On a robot's welding torch a live brass nut holds the neck, and both the nut and the end of the rotary joint behind it must be covered so that nobody and no clamp touches them. Take the front face of the insulating torch mount as zero. The mount has a spigot 33 mm across that reaches to 10 mm; the live joint, 28 across, ends its plain part at 20; the nut, 30 across, lies from 21 to 41, with a chamfer of 1 mm at its rear edge and of 2 mm at its front edge; the neck's own insulating sleeve, 20 across, begins at 41. The part turns with the nut, which is tightened through it with about 30 Nm by a 36 mm spanner. Keep it within 44 mm diameter. 100 a year, near the arc's heat and spatter.

Two gaps have to be closed, one at each end of the nut. At the rear, a 34 mm bore reaches back to 3 mm and overlaps the mount's spigot by 7 mm, so there is no straight way to the live joint. At the front, a 3 mm thick end wall with a 20.5 mm hole closes round the neck's sleeve.

Between them a 30.1 mm bore takes the nut, fixed with epoxy. Between its chamfers the nut fills 17 mm of the bore, so at 30 Nm the glue bears 30,000 / 15 / (π × 30 × 17) = 1.2 MPa. The outside is 40 mm, with two flats 36 apart over the front 16 mm, which leave nearly 3 mm of wall over the nut.

Phenolic laminate insulates, doesn't melt under spatter as a thermoplastic would, and is stiff enough for a spanner. At 100 a year the piece is turned from bar and its flats are milled.

The part in FreeCAD (millimetres):

```python
"""Nut sleeve. Insulates the nut and the rotary joint's end, from the mount to the neck's sleeve. z points to the front, and the mount's front face lies at z = 60."""

import FreeCAD as App
import Part
from FreeCAD import Vector


def spin(profile):
    """Revolves corners (radius, height) about the z axis."""
    points = [Vector(r, 0, z) for r, z in profile]
    face = Part.Face(Part.makePolygon(points + points[:1]))
    return face.revolve(Vector(0, 0, 0), Vector(0, 0, 1), 360)


NUT_SLEEVE_PROFILE = [(17, 63), (19, 63), (20, 64), (20, 102), (18, 104), (10.25, 104), (10.25, 101), (15.05, 101), (15.05, 80), (17, 80)]
SLEEVE_FLATS = (36, 88, 104)


def cut_flats(shape, across, start, end):
    for y in (-across, across / 2):
        shape = shape.cut(Part.makeBox(2 * across, across / 2, end - start, Vector(-across, y, start)))
    return shape.removeSplitter()


piece = spin(NUT_SLEEVE_PROFILE)
piece = cut_flats(piece, *SLEEVE_FLATS)

result = piece
Part.show(result)
```
